Head of a desk-top robot figure, without electronics. Datum: centre of the neck's top face, y to the back, z up.

- The neck is 16 mm square. From its top rises an eight-sided tenon, 14 mm across, 20 mm tall, corners cut by 3.5 mm. The tenon runs from y -6 to 8, flush with the neck's back.
- An M3 thread, 5 mm long, lies in the tenon's rear face at z 10.
- The head must come off for transport with one screw, reached from behind.
- A hand may lean on its top with 100 N, and the 1.1 kg robot may be snatched up by it with 32 N.
- Raised arms pass 67 mm to each side of the centre.
- Height: 140 mm at most.
- Yearly need: one.

The head is a block of 42 x 33 x 65 mm with edges rounded to 5 mm, the four from front to back to 5.5 mm. At the back, which lies on the printer's bed, the edges run out at 45 degrees so that they print cleanly.

The socket follows the tenon with 0.2 mm of play a side. It is 0.5 mm deeper than the tenon is tall, so the head seats on the neck and not on the tenon's end. One countersunk M3 screw from behind holds it against the lift.

A window of 34 x 22 mm goes right through, from 37 mm up, well above the socket. It leaves a bar 6 mm thick on top. With 100 N in the middle of its 34 mm span, the bar sees about 5 MPa, which PLA carries easily.

Lying on its back, the print has the window upright, so it needs no support. Light infill is enough.

The model, in FreeCAD:

```python
"""Head."""

import math
import FreeCAD as App
import Part
from FreeCAD import Vector

PLAY = 0.2  # a side, where one print pushes into another
LEAD = 0.5  # lead-in chamfer
M3_CLEAR = 3.4
SINK_D = 6.72
INSERT_LEAD = 0.3
NECK_W = 16
TENON_L, TENON_W, TENON_BEVEL = 20, 14, 3.5
HEAD_W, HEAD_D, HEAD_H, HEAD_R = 42, 33, 65, 5
WINDOW_W, WINDOW_H, WINDOW_SILL = 34, 22, 37
UP = Vector(0, 0, 1)
BACK = Vector(0, 1, 0)

# a point on a face, and the way out of that face
HEAD_SCREW = (Vector(0, HEAD_D / 2, TENON_L / 2), BACK)


def bore(part, spots, d, depth, lead=0.0):
    """Holes that go in from the faces at spots, with a chamfer at the mouth."""
    for point, way in spots:
        part = part.cut(Part.makeCylinder(d / 2, depth, point, -way))
        if lead:
            part = part.cut(Part.makeCone(d / 2 + lead, d / 2, lead, point, -way))
    return part


def sunk_holes(part, spots, depth, d=M3_CLEAR):
    return bore(part, spots, d, depth, (SINK_D - d) / 2)


def tenon(play, z=0, inset=0):
    """The eight-sided section of the neck's tenon, flush with the neck's back, with all sides moved in by inset"""
    y = (NECK_W - TENON_W) / 2
    a = TENON_W / 2 + play - inset
    b = a - (TENON_BEVEL + play / 2 - inset * (2 - math.sqrt(2)))
    corners = [(a, -b), (a, b), (b, a), (-b, a), (-a, b), (-a, -b), (-b, -a), (b, -a)]
    points = [Vector(px, y + py, z) for px, py in corners]
    return Part.makePolygon(points + points[:1])


def edges_at(shape, y):
    """The edges whose centres lie at y"""
    return [e for e in shape.Edges if abs(e.CenterOfMass.y - y) < 0.01]


def rounded_block(w, front, back, bottom, top, r):
    """A block with edges of radius r, or r + LEAD from front to back; at the back, which lies on the printer's bed, the edges run out at 45 degrees"""
    run_out = r * (2 - math.sqrt(2))
    block = Part.makeBox(w, back - front, top - bottom, Vector(-w / 2, front, bottom))
    block = block.makeFillet(r + LEAD, [e for e in block.Edges if e.BoundBox.YLength > 1])
    block = block.makeChamfer(run_out, edges_at(block, back))
    block = block.makeFillet(r, edges_at(block, back - run_out))
    return block.makeFillet(r, edges_at(block, front))


outside = rounded_block(HEAD_W, -HEAD_D / 2, HEAD_D / 2, 0, HEAD_H, HEAD_R)
window = Part.makeBox(WINDOW_W, HEAD_D, WINDOW_H, Vector(-WINDOW_W / 2, -HEAD_D / 2, WINDOW_SILL))
head = outside.cut(window)

# socket for the neck and its screw
head = head.cut(Part.Face(tenon(PLAY)).extrude(UP * (TENON_L + LEAD)))
mouth = [tenon(PLAY + INSERT_LEAD), tenon(PLAY + INSERT_LEAD, INSERT_LEAD, INSERT_LEAD)]
head = head.cut(Part.makeLoft(mouth, True, True))
head = sunk_holes(head, [HEAD_SCREW], HEAD_D / 2)

result = head
Part.show(result)
```
